- Job: closes the underside of a racing quadcopter's hub, clamping four motor arms against a main plate above them.
- Datum: centre of the hub.
- Arms: roots 7.5 mm wide and 5 mm thick, pointing out at 45, 135, 225 and 315 degrees.
- M3 clamp screws on each arm's centre line at 10.8 and 32.5 mm, with lock nuts 5.5 mm across flats underneath.
- M3 screws for the circuit boards on a 30.5 mm square, on the same four lines.
- A battery strap 16 mm wide passes on the left and right, 14 mm and more from the centre.
- Load: 250 N of pull along each arm line at full thrust, about 1,700 N in a crash.
- Outdoor use, often wet. Every gram counts.
- No supplier machines fibre laminates.
- 1,000 a year.

The plate only has to follow the arms, so it is an X with lobes 7.5 mm wide, flush with the roots. A full square of the same 53.5 mm would have more than twice the area and would block the strap. Here the edge lies 9 mm from the centre on the left and right.

The weakest section is beside a hole: 7.5 less 3.2 leaves 4.3 mm, times 1.5 mm of thickness. A crash pull of 1,700 N gives about 260 MPa there. 7075-T6 yields at about 500 MPa, so 1.5 mm sheet is enough, and the plate weighs about 4 g.

The crotches between lobes have a 9 mm radius, which spreads the stress where the pulls cross, and the hub is left solid. All twelve holes are 3.2 mm, a close fit on M3, with a 0.3 mm lead-in on the upper face. The plate is drilled and routed from flat sheet, then anodised against the wet.

CAD program (FreeCAD, mm):

```python
"""Lower plate."""

import math
import FreeCAD as App
import Part
from FreeCAD import Vector

arm_angles = (45, 135, 225, 315)
stack_pitch = 30.5  # flight controller standard, 30.5 x 30.5 with M3
stack_r = stack_pitch / math.sqrt(2)
inner_screw_r = 10.8
outer_screw_r = 32.5
hole_d = 3.2  # ISO 273 close clearance for M3; the clamp's friction holds the arms
lead_in = 0.3
plate_t = 1.5
root_w = 7.5  # also the width of the plates' lobes
crotch_r = 9  # between neighbouring roots, and the main plate's lobes above them


def polar(r, angle):
    return Vector(r * math.cos(math.radians(angle)), r * math.sin(math.radians(angle)), 0)


def lobes():
    """The X that clamps the four arm roots, flush with their sides."""
    side_start = root_w / 2 + crotch_r  # along the arm, where the crotch meets its side
    crotch_mid_r = side_start * math.sqrt(2) - crotch_r
    edges = []
    for angle in arm_angles:
        half_w = polar(root_w / 2, angle + 90)
        root = polar(side_start, angle)
        end = polar(outer_screw_r, angle)
        tip = polar(outer_screw_r + root_w / 2, angle)
        next_root = polar(side_start, angle + 90) - polar(root_w / 2, angle + 180)
        edges += [
            Part.LineSegment(root - half_w, end - half_w).toShape(),
            Part.Arc(end - half_w, tip, end + half_w).toShape(),
            Part.LineSegment(end + half_w, root + half_w).toShape(),
            Part.Arc(root + half_w, polar(crotch_mid_r, angle + 45), next_root).toShape(),
        ]
    return Part.Face(Part.Wire(edges))


def clamp_holes():
    return [polar(r, angle) for angle in arm_angles for r in (inner_screw_r, stack_r, outer_screw_r)]


# The stack screws pass through it, and its hub is solid
plate = lobes().extrude(Vector(0, 0, plate_t))
holes = []
for p in clamp_holes():
    holes.append(Part.makeCylinder(hole_d / 2, plate_t, p))
    holes.append(Part.makeCone(hole_d / 2, hole_d / 2 + lead_in, lead_in, p + Vector(0, 0, plate_t - lead_in)))
plate = plate.cut(holes)

result = plate
Part.show(result)
```
